A sight panel in the top of an underwater suction funnel is a 1 mm perforated stainless sheet. It needs backing on its outer face so that it stays flat when a fish in the stream presses on it with about 10 N. Along the slope from the funnel's throat, the sheet reaches from 62 to 278 mm, and it widens from 56 to 196 mm, symmetrically about the centre line. Its outer 9 mm lies on the funnel; the rest covers a window. A camera looks through it from above, so as little as possible may stand in the view. Nothing limits the height above the sheet. The panel is always wet with sea water, and we need 12 a year.

The view asks for thin bars and the sheet asks for stiff ones, so the frame is flat 316 set on top of the mesh, 3 mm thick and narrow. It is laser-cut in one piece, which makes the odd trapezium no harder than a rectangle, and is tack-welded to the mesh.

The border follows the mesh's outline and is 5 mm wide. It stays within the 9 mm lap and hides none of the window.

Two cross bars, 4 mm wide, split the opening. The longer is about 177 mm. With 10 N at its middle it bends by 10 × 177 / 4 = 443 N mm, and over a section modulus of 4 × 3² / 6 = 6 mm³ that is 74 MPa, well under the yield of 316 even without help from the mesh.

The part in CadQuery (millimetres):

```python
"""Mesh frame."""

import cadquery as cq

MESH_FROM = 62
MESH_TO = 278
MESH_HALF = (28, 98)
FRAME_T = 3
FRAME_BAR = 5
FRAME_BARS = (0.42, 0.9)


def mesh_plate(inset=0):
    outline = (
        cq.Workplane("XY")
        .polyline([(-MESH_HALF[0], MESH_FROM), (MESH_HALF[0], MESH_FROM), (MESH_HALF[1], MESH_TO), (-MESH_HALF[1], MESH_TO)])
        .close()
    )
    if inset:
        outline = outline.offset2D(-inset, "intersection")
    return outline.extrude(FRAME_T).edges("|Z").fillet(3)


def mesh_half_width(y):
    return MESH_HALF[0] + (MESH_HALF[1] - MESH_HALF[0]) * (y - MESH_FROM) / (MESH_TO - MESH_FROM)


bars = mesh_plate().cut(mesh_plate(FRAME_BAR))
for share in FRAME_BARS:
    y = MESH_FROM + share * (MESH_TO - MESH_FROM)
    bars = bars.union(
        cq.Workplane("XY")
        .center(0, y)
        .rect(2 * mesh_half_width(y) - FRAME_BAR, FRAME_BAR - 1)
        .extrude(FRAME_T)
    )

result = bars
```
